We need a seal between a balance's sloping housing and the frame round its screen. It keeps spills, water and 70% ethanol out of the case.

Measure from the middle of the crease at the top of the slope, x to the right and y up the slope. The shared face is 212.4 mm wide and runs from y = 0 down to −139 mm, with 8 mm radii at its two lower corners. Inside it the housing has an upstand, 171 × 105 mm and 0.5 mm high, centred at y = −80.5. The frame rests on this upstand, which sets the gap. Behind the screen the frame's underside has a hollow, 208.4 mm wide and 2.5 mm deep, from y = −2 to −18 mm. Four bosses of the frame, 6.5 mm across, drop into 7.2 mm wells at (±95, −30) and (±95, −129).

The seal carries no load of its own. Yearly need: 4,000.

Outside the frame's hollow the gap is a constant 0.5 mm, so a flat tape fills it, and a steel-rule die cuts it in one stroke. Under the hollow the tape sticks to the housing alone, but 9.5 mm of full contact remains between hollow and window. Closed-cell foam does not soak up liquid. Adhesive on both faces seals only where it is pressed home, and the frame bears on the upstand and cannot press the tape below 0.5 mm. A tape 0.5 mm thick is not squeezed at all: one that is 10% thin leaves 0.05 mm open, and liquid can creep in. So this tape is 0.6 mm thick before it is fitted, and even a thin one, at 0.54 mm, is squeezed.

The outline follows the whole shared face. The window is 172 × 106 mm, 0.5 mm clear of the upstand on every side, so a slightly misplaced tape does not ride up on it. The holes are 8 mm and clear the wells' rims by about 0.4 mm.

Between window and edge the narrowest strip is at the front, 5.5 mm wide. The sides are about 20 mm wide and hold the holes, which leave 5 mm beside the window.

The part in FreeCAD (millimetres):

```python
"""Frame seal. Closed-cell tape bonds the frame to the housing all round the display; what runs into the crease leaves it at the sides."""

import math

import FreeCAD as App
import Part
from FreeCAD import Vector

FACE_W = 212.4
FACE_L = 139
FACE_R = 8
TAPE_T = 0.6  # before fitting; the frame squeezes it to the gap of 0.5
PANEL_W = 165
PANEL_L = 100
PANEL_Y = -80.5
SEAL_WINDOW = (PANEL_W + 7, PANEL_L + 6)
SEAL_HOLE = 8
FRAME_SCREWS = [(x, y) for x in (-95, 95) for y in (-30, -129)]


def face_outline(top):
    """The display face from its front edge up to y = top."""
    x = FACE_W / 2
    y = -FACE_L
    r = FACE_R
    m = r * (1 - math.sqrt(0.5))
    return Part.Face(Part.Wire([
        Part.LineSegment(Vector(-x + r, y, 0), Vector(x - r, y, 0)).toShape(),
        Part.Arc(Vector(x - r, y, 0), Vector(x - m, y + m, 0), Vector(x, y + r, 0)).toShape(),
        Part.LineSegment(Vector(x, y + r, 0), Vector(x, top, 0)).toShape(),
        Part.LineSegment(Vector(x, top, 0), Vector(-x, top, 0)).toShape(),
        Part.LineSegment(Vector(-x, top, 0), Vector(-x, y + r, 0)).toShape(),
        Part.Arc(Vector(-x, y + r, 0), Vector(-x + m, y + m, 0), Vector(-x + r, y, 0)).toShape(),
    ]))


seal = face_outline(0).extrude(Vector(0, 0, TAPE_T))

window_w, window_l = SEAL_WINDOW
window = Part.makeBox(window_w, window_l, TAPE_T + 2, Vector(-window_w / 2, PANEL_Y - window_l / 2, -1))
holes = [Part.makeCylinder(SEAL_HOLE / 2, TAPE_T + 2, Vector(x, y, -1)) for x, y in FRAME_SCREWS]
seal = seal.cut([window] + holes)

result = seal
Part.show(result)
```
